Two rods run along a robot's needle unit. At their rear ends they need a crosspiece, which a push leg drives. The needle's axis is the datum; the crosspiece's front face is level 0.

- Rods: 13 mm thick, 50.5 mm to the left and right of the axis, with an M5 thread in each end.
- Leg joint on the rear side, 30 mm below the axis: foot 30 mm across, spigot 16 x 3 mm, six M3 threads, 5.5 mm deep, on a 23 mm circle, one straight to each side. Its screws are 16 mm long.
- The leg pushes or pulls with up to 270 N, parallel to the needle.
- A quick coupling for one air line and one fibre-optic line sits on the right-hand rod's end: seat 9 mm across, M4 stud 6 mm long, pointing up and 28° inward.
- The unit moves, so keep it light.
- It is used in an MRI scanner under a drape: no metal and no sharp edges. Two a year.

The leg pulls 30 mm below the rods, so the bar both bends and twists. I make it 16 mm high and 21 mm thick. With 135 N at each rod, bending beside the leg's tongue is 135 × 32.5 / 1,176 mm³ = 3.7 MPa, and the twist adds about 3.4 MPa in shear. PA6 has ample margin, and milling from plate needs no mould.

Each rod sits 10 mm deep in its socket, which has to hold it against 4 N·m; the socket's edges see about 19 MPa. Behind a 5 mm web, a second recess takes the head of the M5 screw.

A tongue 36 mm wide drops to the leg's joint. Its screws enter from the front, with heads sunk so that 10.5 mm of plate stays under them.

The coupling's seat is a small flat on the right ear, with an M4 hole. Outer edges are rounded by 2 mm for the drape. Left square, the open mouths of the rear recesses, the middle hole, the screw recesses and the coupling's seat would be sharp, which the brief forbids. The holes' mouths therefore have a 0.5 mm chamfer. The seat's wall is only 0.04 mm high on its outer side, too low for a chamfer, so the whole wall slopes at 45°. The rods' sockets and the holes under the leg's foot stay square, because rods and foot cover them.

The part in CadQuery (millimetres):

```python
"""Rear yoke."""

import math
import cadquery as cq

CLEAR = {3: 3.4, 4: 4.5, 5: 5.5, 6: 6.6}  # ISO 273, medium
COUNTERBORE = {3: 6.2, 4: 8.4, 5: 9, 6: 14}
FOOT_T = 5.5
FOOT_SPIGOT_D = 16
FOOT_SPIGOT_L = 3
FOOT_BOLT_R = 11.5
FOOT_SCREW_L = 16
ROD_X, ROD_D, SLEEVE_R, PLATFORM_EDGE = 50.5, 13, 11, 2
ROD_WEB = 5
YOKE_T = 21
YOKE_BAR = 16
YOKE_DROP = 30
TONGUE_R = 18
YOKE_SOCKET = 10
COUPLING_ANGLE = 118
COUPLING_SEAT_R = 10
COUPLING_SEAT_D = 9
MOUTH_EDGE = 0.5  # chamfer on the mouths that stay open


def polar(radius, angle):
    return radius * math.cos(math.radians(angle)), radius * math.sin(math.radians(angle))


RODS = [(-ROD_X, 0), (ROD_X, 0)]

top = cq.Workplane("XY")
bottom = cq.Workplane("XY", origin=(0, 0, -YOKE_T))
foot = cq.Workplane("XY", origin=(0, -YOKE_DROP, 0))


def coupling_seat():
    x, y = polar(COUPLING_SEAT_R, COUPLING_ANGLE)
    return cq.Plane(
        origin=(ROD_X + x, y, -YOKE_SOCKET - ROD_WEB / 2),
        xDir=(0, 0, 1),
        normal=(*polar(1, COUPLING_ANGLE), 0),
    )


yoke = (
    cq.Workplane("XY")
    .rect(2 * ROD_X, YOKE_BAR)
    .extrude(-YOKE_T)
    .pushPoints(RODS + [(0, 0)])
    .circle(SLEEVE_R)
    .extrude(-YOKE_T)
    .pushPoints([(0, -YOKE_DROP / 2)])
    .rect(2 * TONGUE_R, YOKE_DROP)
    .extrude(-YOKE_T)
    .pushPoints([(0, -YOKE_DROP)])
    .circle(TONGUE_R)
    .extrude(-YOKE_T)
)
yoke = (
    yoke.edges("|Z")
    .filter(lambda e: abs(abs(e.Center().y) - YOKE_BAR / 2) < 0.01)
    .fillet(4.2)
)
yoke = yoke.faces("<Z or >Z").edges().fillet(PLATFORM_EDGE)

yoke = yoke.copyWorkplane(top).pushPoints([(0, 0)]).hole(ROD_D)
yoke = (
    yoke.copyWorkplane(bottom)
    .pushPoints(RODS)
    .circle(ROD_D / 2)
    .cutBlind(YOKE_T - YOKE_SOCKET - ROD_WEB)
)

# The spigot hole and six screw holes of a universal joint's foot.
yoke = (
    yoke.copyWorkplane(bottom)
    .pushPoints([(0, -YOKE_DROP)])
    .circle(FOOT_SPIGOT_D / 2)
    .cutBlind(FOOT_SPIGOT_L + 0.5)
)
yoke = (
    yoke.copyWorkplane(foot)
    .polarArray(FOOT_BOLT_R, 0, 360, 6)
    .cboreHole(CLEAR[3], COUNTERBORE[3], YOKE_T - FOOT_SCREW_L + FOOT_T)
)

yoke = (
    yoke.faces("<Z or >Z")
    .edges("%CIRCLE")
    .filter(lambda e: min(abs(e.radius() - d / 2) for d in (ROD_D, COUNTERBORE[3])) < 1e-3)
    .chamfer(MOUTH_EDGE)
)

# the rods' upper sockets keep sharp mouths
yoke = yoke.copyWorkplane(top).pushPoints(RODS).cboreHole(CLEAR[5], ROD_D, YOKE_SOCKET)

seat = coupling_seat()
# the seat itself: its wall slopes from the flat up
yoke = yoke.cut(
    cq.Workplane(
        obj=cq.Solid.makeCone(COUPLING_SEAT_D / 2, COUPLING_SEAT_D / 2 + 4, 4, seat.origin, seat.zDir)
    )
)
yoke = yoke.cut(
    cq.Workplane(seat).workplane(offset=2).circle(4 / 2).extrude(-(COUPLING_SEAT_R + 1))
)

result = yoke
```
